At the stern of a tracked robot, an upright post carries the shelf on which the video aerial's mast stands. 40 a year, used outdoors in rain and mud.

Requirements, measured from the axis of the horizontal rear rail:
- The rail is a steel tube 25 mm across, and the post is held by it alone.
- The underside of the steel shelf lies 315 mm above the axis. The shelf's end is round, 42 mm across, centred on the post.
- Along the rail, a bracket's face stands 19 mm inboard of the post's centre line and a towing lug 22 mm outboard.
- The aerial's top is 773 mm above the axis. A branch may push it sideways there with 100 N, and nothing may bend.
- Water must not collect inside.

The push gives 100 N × 0.773 m = 77 N m at the rail. A 35 × 3 tube has a section modulus of 2,225 mm³, so just above the rail it sees about 35 MPa, which is little for S235. The diameter is settled by the neighbours: 35 mm fits between bracket and lug, and leaves 3.5 mm of shelf all round for a weld.

The post is sawn to 340 mm and cross-drilled 25.3 mm through both walls. The rail passes right through, so the joint is held on two walls and welded to both. A post butted onto the rail would hang on one weld. A 25 mm hole would have no play on the 25 mm rail, and a tube at the top of its tolerance wouldn't enter. The extra 0.3 mm lets it through.

The foot ends 25 mm below the rail's axis. That leaves 25 − 12.65 = 12.35 mm of tube under the hole. The end stays open for a plug, and the shelf closes the top. Rain can still seep in at the rail, where the bracket leaves only 19 − 17.5 = 1.5 mm for the weld, and it would stand on a closed plug. The plug's designer is therefore asked for a 5 mm drain hole through its middle.

CAD program (CadQuery, mm):

```python
"""Mast post. z runs up from its foot, and the rail's axis lies along x at z = 25.

RAIL, POST_FOOT and POST_TOPS are places on the robot, with heights from the ground.
"""

import cadquery as cq

RAIL = (-192, 385)
RAIL_D = 25
POST_D = 35
POST_FOOT = 360
POST_TOPS = {1: 700, -1: 560}


def tube(d, wall, length):
    return cq.Workplane("XY").circle(d / 2).circle(d / 2 - wall).extrude(length)


side = 1

upright = tube(POST_D, 3, POST_TOPS[side] - POST_FOOT).cut(
    cq.Workplane("YZ", origin=(0, 0, RAIL[1] - POST_FOOT))
    .circle((RAIL_D + 0.3) / 2)
    .extrude(POST_D, both=True)  # the rail slides through
)

result = upright
```
